- Houses the quarter-turn drive at the end of a picker's arm.
- Datum: wrist axis, underside of the arm's foot plate; z up.
- Foot plate: M5 threads at x −17 and 26, y ±12.
- Shaft bearings: 10 × 22 × 6 from z −11 to −5; 15 × 28 × 7 from z −50 to −43. Between them a pinion 21 across, z −41 to −27.
- Rack: round, 11.96 mm, along y at x 14.5, z −34. It travels between y −26 and y 27 and needs guiding.
- Its cylinder, 34 mm square, seats at y −32 with M4 screws at x 2.5, z −22 and x 26.5, z −46.
- A tube clip, M4, on the side facing +x at z −10.
- Load: 50 N sideways at z −187.
- The gripper turns below z −58. 400 a year.

The side pull reaches the bearings as 50 × 140 / 38.5 = 182 N at the upper one and 232 N at the lower, so the housing is loaded lightly. What counts is that both seats are in line and the rack's bore meets the pinion at the right depth.

I start from extruded 6061 bar, 55 × 60 mm, sawn to 54 mm, so the outside needs almost no cutting. Apart from the circlip's groove, the bore only narrows upward: 28, 23, 21.99 and 18 mm. Both bearing seats are therefore cut from below in one set-up, and the shaft goes in complete. The upper bearing is a press fit; a circlip holds the lower one.

The rack runs straight in a 12 mm bore through the block, which needs no bush at this load. Long M5 screws pass through from below, with heads sunk 14 mm, so the wrist comes off from below once the gripper is off. The block is anodised with its bores masked.

CAD program (CadQuery, mm):

```python
"""Wrist housing."""

import cadquery as cq

BOTH = (-1, 1)
PLATE_X = (-23, 32)
WRIST_BOLTS = [(x, j * 12) for x in (-17, 26) for j in BOTH]
WRIST_X, WRIST_Y, WRIST_H, BAR_R = PLATE_X, (-32, 28), 54, 3
MODULE = 1
TEETH = 19
PINION_Z = -34
UPPER_BEARING, LOWER_BEARING, UPPER_Z, LOWER_Z = (10, 22, 6), (15, 28, 7), -11, -50  # 6900 and 6902
UPPER_SEAT = UPPER_BEARING[1] - 0.01  # a press fit
RACK_D = 12
RACK_X = MODULE * (TEETH / 2 - 1) + RACK_D / 2
WRIST_CYLINDER_BOLT = 12
WRIST_THREADS = [(RACK_X + i * WRIST_CYLINDER_BOLT, PINION_Z - i * WRIST_CYLINDER_BOLT) for i in BOTH]
WRIST_CLIP_THREAD = (0, -10)
M4, M4_CORE, M4_RUNOUT = 4, 3.3, 3 * 0.7

PINION_ROOM = MODULE * (TEETH + 4)
WRIST_RING_D, WRIST_RING_W = 29.4, 1.3
WRIST_GROOVE = LOWER_Z - WRIST_RING_W

# (diameter, z) up the stepped bore, from its chamfered mouth
WRIST_BORES = [
    (0, -WRIST_H),
    (LOWER_BEARING[1] + 1, -WRIST_H),
    (LOWER_BEARING[1], 0.5 - WRIST_H),
    (LOWER_BEARING[1], WRIST_GROOVE),
    (WRIST_RING_D, WRIST_GROOVE),
    (WRIST_RING_D, LOWER_Z),
    (LOWER_BEARING[1], LOWER_Z),
    (LOWER_BEARING[1], LOWER_Z + LOWER_BEARING[2]),
    (PINION_ROOM, LOWER_Z + LOWER_BEARING[2]),
    (PINION_ROOM, UPPER_Z - 1),
    (UPPER_SEAT, UPPER_Z - 1),
    (UPPER_SEAT, UPPER_Z + UPPER_BEARING[2]),
    (18, UPPER_Z + UPPER_BEARING[2]),
    (18, UPPER_Z + UPPER_BEARING[2] + 2),
    (0, UPPER_Z + UPPER_BEARING[2] + 2),
]


def tapped(face, spots, depth):
    """M4 threads into the face behind a workplane, with the core drilled deeper."""
    thread = face.pushPoints(spots).circle(M4 / 2).extrude(-depth)
    core = face.pushPoints(spots).circle(M4_CORE / 2).extrude(-(depth + M4_RUNOUT), combine=False)
    return thread.union(core)


housing = (
    cq.Workplane("XY", origin=(WRIST_X[0], WRIST_Y[0], -WRIST_H))
    .box(WRIST_X[1] - WRIST_X[0], WRIST_Y[1] - WRIST_Y[0], WRIST_H, centered=False)
    .edges("|Z")
    .fillet(BAR_R)
    .faces("<Z")
    .workplane(origin=(0, 0, -WRIST_H))
    .pushPoints(WRIST_BOLTS)
    .cboreHole(5.5, 9.5, 14)
)

bore = (
    cq.Workplane("XZ")
    .polyline([(d / 2, z) for d, z in WRIST_BORES])
    .close()
    .revolve(360, (0, 0), (0, 1))
)

front = cq.Workplane("XZ", origin=(0, WRIST_Y[0], 0))
side = cq.Workplane("YZ", origin=(WRIST_X[1], 0, 0))
rack_bore = front.pushPoints([(RACK_X, PINION_Z)]).circle(RACK_D / 2).extrude(-(WRIST_Y[1] - WRIST_Y[0]))

result = (
    housing.cut(bore)
    .cut(rack_bore)
    .cut(tapped(front, WRIST_THREADS, 11))
    .cut(tapped(side, [WRIST_CLIP_THREAD], 9))
)
```
